- Holds the reducer and motor that turn a turret. Datum: underside of the roof plate from which it hangs; z up on the pan axis.
- Roof plate: 8 mm thick, 100 mm bore, six M8 on a 140 mm circle.
- Reducer: 64 mm body, 28.5 mm long below its seat; flange 84 × 7 mm, twelve M3 on 74 mm. Its output ends 20 mm above the seat and must stand at z 10.8.
- Turntable's underside: z 10. A felt ring, 88 to 100 mm and 4 mm high when squeezed, seals against it.
- Motor stator: 60 × 10 mm, top at z −49.5; windings 56.4 mm across, 4.5 mm longer at each end.
- Bottom cover: z −70, 60 mm spigot, four M4 on 76 mm.
- Leads of 7.5 and 4 mm leave at z −63.
- Load: 54 N m of torque, 180 N m of tipping in jolts.
- 30 a year.

Reducer, stator and cover must run on one axis, so they all sit in one turned piece. I use 6061 aluminium, which also draws heat from the stator.

The output must reach z 10.8 from a seat 20 mm lower, so the seat lies at z −9.2. Above it an 88 mm well clears the reducer's flange, and the rim left between 88 and 100 mm ends at z 6 and carries the felt. The same rim is the pilot, 99.96 mm in the plate's 100 mm bore.

Below the seat, a 64 mm bore takes the reducer's body. A 58 mm neck clears the windings and stops the stator, which is bonded into a 60.05 mm bore from below. The body is 89 mm across, which leaves metal round the M3 and M4 threads.

The flange is 158 mm across and 14 mm thick, threaded right through. In jolts the worst M8 screw carries about 4 × 180 / (6 × 0.14) = 860 N. Two radial holes let the leads out.

CAD program (CadQuery, mm):

```python
"""Pan housing."""

import cadquery as cq

PAN_PILOT, PAN_PCD, PAN_FLANGE, PAN_BODY, PAN_COVER_PCD = 100, 140, 158, 89, 76
PAN_LEADS, PAN_LEAD_Z = {"pan motor": (8.5, 0), "Hall sensors": (5, -20)}, -63  # their holes' diameters and bearings
REDUCER_SEAT = -9.2
REDUCER_D = 64
REDUCER_PCD = 74
STATOR_D = 60
STATOR_TOP = -49.5
COVER_TOP = -70
PAN_SPIGOT_H = 6
PAN_WELL = 88
EDGE = 0.4

spigot_r = (PAN_PILOT - 0.04) / 2
stator_r = (STATOR_D + 0.05) / 2
lip_r = (STATOR_D - 2) / 2

# Half section: up the outside, then down the inside
profile = [
    (PAN_BODY / 2, COVER_TOP),
    (PAN_BODY / 2, -14),
    (PAN_FLANGE / 2, -14),
    (PAN_FLANGE / 2, 0),
    (spigot_r, 0),
    (spigot_r, PAN_SPIGOT_H),
    (PAN_WELL / 2, PAN_SPIGOT_H),
    (PAN_WELL / 2, REDUCER_SEAT),
    (REDUCER_D / 2, REDUCER_SEAT),
    (REDUCER_D / 2, -41),
    (lip_r, -41),
    (lip_r, STATOR_TOP),
    (stator_r, STATOR_TOP),
    (stator_r, COVER_TOP),
]
housing = cq.Workplane("XZ").polyline(profile).close().revolve(360, (0, 0, 0), (0, 1, 0))

# Break the outer edges: both ends, the flange, the stator's lip and the reducer's seat
seat_edge = cq.selectors.BoxSelector(
    (-REDUCER_D / 2 - 1, -REDUCER_D / 2 - 1, REDUCER_SEAT - 0.5),
    (REDUCER_D / 2 + 1, REDUCER_D / 2 + 1, REDUCER_SEAT + 0.5),
    boundingbox=True,
)
housing = (
    housing.faces("<Z or >Z").edges().chamfer(EDGE)
    .edges(cq.selectors.RadiusNthSelector(-1)).chamfer(EDGE)
    .edges(cq.selectors.RadiusNthSelector(0)).chamfer(EDGE)
    .edges(seat_edge).chamfer(EDGE)
)

# Screw holes in the flange, the reducer's seat and the cover's face
housing = (
    housing.copyWorkplane(cq.Workplane("XY"))
    .polarArray(PAN_PCD / 2, 0, 360, 6).hole(8, 14)
    .copyWorkplane(cq.Workplane("XY", origin=(0, 0, REDUCER_SEAT)))
    .polarArray(REDUCER_PCD / 2, 0, 360, 12).hole(3, 11)
    .copyWorkplane(cq.Workplane("XY", origin=(0, 0, COVER_TOP)))
    .polarArray(PAN_COVER_PCD / 2, 45, 360, 4).circle(4 / 2).cutBlind(11)
)

for d, angle in PAN_LEADS.values():
    lead_hole = (
        cq.Workplane("YZ", origin=(PAN_BODY / 2, 0, PAN_LEAD_Z))
        .circle(d / 2)
        .extrude(-20)
        .rotate((0, 0, 0), (0, 0, 1), angle)
    )
    housing = housing.cut(lead_hole)

result = housing
```
